This piece closes most of one end of a sand-filled fuse tube, holds the fusible ribbon and passes 4 A to an outer contact cap.

Datum: the tube's end face. The ceramic tube is 9.1 mm outside with a 1.1 mm end radius and a 5.5 mm bore. A groove with 30° flanks, 0.32 mm deep, runs from 5.7 to 7.1 mm. The outer cap has a 9.6 mm bore, a 1.4 mm inside corner radius and a flat floor that stops on this piece. It grips by interference, and its 0.3 mm wall must end up 10.3 mm across.

The ribbon is 1 mm wide and 0.05 mm thick, with its outer face 0.5 mm off the axis. It is drawn through carrying a bead 1.2 mm across and 1 mm high. Its 1.4 mm tail is then folded outward and joined here, clear of the outer cap. Sand of 0.3 mm grain follows through the same end.

Expect 72 N outward and a 110 K rise. Two million a year.

Copper carries the current, solders well and, unlike brass, does not season-crack under a lasting press fit. The cup is drawn from 0.3 mm strip, ironed, dished, pierced and tinned.

It is 9.05 mm inside, so it grips the tube by 0.05 mm, and 9.65 mm outside. The tube stretches it to 9.7 mm, which gives the outer cap its grip and its 10.3 mm. Copper outgrows ceramic when hot, so the last 0.6 mm of the rim is rolled in by 30° into the groove after fitting.

The floor has a dish 0.3 mm deep. The 0.05 mm tail lies in it with 0.25 mm to spare under the outer cap, and the dish funnels the sand.

The window is 2.2 x 2.8 mm and passes the bead with 0.6 mm each side of its height. One edge lies 0.5 mm off the axis and is straight for 1.2 mm, so the ribbon folds squarely over it. Its outer side is rounded by 0.1 mm to spare the fold.

The part in OpenSCAD (millimetres):

```openscad
// Inner cap. z = 0 is the outer face of its floor; the tube's end face sits at z = 0.3, and the tube runs up from there.

$fn = 96;

CAP_D = 10.3;
CAP_R = 1.7;
SHEET = 0.3;
TUBE_D = CAP_D - 4 * SHEET;
INNER_GRIP = 0.05;
INNER_D = TUBE_D - INNER_GRIP + 2 * SHEET;
SEAT_L = 6;
INNER_R = CAP_R - SHEET;
RIM_L = 0.6;  // rolled into the tube's groove, it holds the cap hot or cold
RIM_ANGLE = 30;
DISH_D = 5.1;  // sunk into the bore, it keeps the soldered tail clear of the end cap and funnels the sand
DISH_H = 0.3;
WINDOW_W = 2.2;  // takes the element with its bead, and the sand
WINDOW_L = 2.8;
WINDOW_R = 0.8;
EDGE_X = 0.5;  // the window's straight edge, which the tail is folded over
BEND_R = 0.1;

rolled = true;
eps = 0.01;

function unit(v) = v / norm(v);
function left(v) = [-v[1], v[0]];

// The rounded corner b of the path a-b-c, with the path shifted to its left by d.
function bend(a, b, c, r, d) =
    let (
        u = unit(b - a),
        v = unit(c - b),
        turn = atan2(cross(u, v), u * v),
        s = turn < 0 ? -1 : 1,
        centre = b - r * tan(abs(turn) / 2) * u + s * r * left(u),
        start = atan2(u[1], u[0]),
        steps = max(1, ceil($fn * abs(turn) / 360))
    )
    [for (i = [0:steps])
        let (t = start + turn * i / steps)
        centre - (s * r - d) * [-sin(t), cos(t)]];

// One side of the sheet, at the distance d to the left of its middle line.
function side(path, radii, d) =
    let (n = len(path) - 1)
    concat(
        [path[0] + d * left(unit(path[1] - path[0]))],
        [for (i = [1:n - 1]) each bend(path[i - 1], path[i], path[i + 1], radii[i - 1], d)],
        [path[n] + d * left(unit(path[n] - path[n - 1]))]
    );

// The inner cup without its window. Its rim is straight until it sits on the tube.
module inner_cup(rolled) {
    wall = (INNER_D - SHEET) / 2;
    floor_z = SHEET / 2;
    lean = rolled ? RIM_ANGLE : 0;
    rim = [wall - RIM_L * sin(lean), SEAT_L + RIM_L * cos(lean)];
    middle = [
        [0, floor_z + DISH_H],
        [DISH_D / 2 - DISH_H, floor_z + DISH_H],
        [DISH_D / 2, floor_z],
        [wall, floor_z],
        [wall, SEAT_L],
        rim
    ];
    radii = [1.5 * SHEET, 1.5 * SHEET, INNER_R - SHEET / 2, 1.5 * SHEET];
    inside = side(middle, radii, SHEET / 2);

    rotate_extrude()
        polygon(concat(
            side(middle, radii, -SHEET / 2),
            [for (i = [len(inside) - 1:-1:0]) inside[i]]
        ));
}

// Puts a child at the centre of each of the window's corners.
module window_corners() {
    for (x = [EDGE_X - WINDOW_W + WINDOW_R, EDGE_X - WINDOW_R],
         y = [-1, 1] * (WINDOW_L / 2 - WINDOW_R))
        translate([x, y, 0]) children();
}

// The window's cutter, from the underside of the dish at z = 0.
module window() {
    steps = 8;
    function bend_z(i) = BEND_R * (1 - cos(90 * i / steps));
    function bend_r(i) = WINDOW_R + BEND_R * (1 - sin(90 * i / steps));

    hull()
        window_corners()
            translate([0, 0, -eps]) cylinder(r = WINDOW_R, h = SHEET + 2 * eps);

    // the side that the punch enters
    for (i = [0:steps - 1])
        hull()
            window_corners() {
                translate([0, 0, -eps]) cylinder(r = bend_r(i), h = bend_z(i) + eps);
                cylinder(r = bend_r(i + 1), h = bend_z(i + 1));
            }
}

difference() {
    inner_cup(rolled);
    translate([0, 0, DISH_H]) window();
}
```
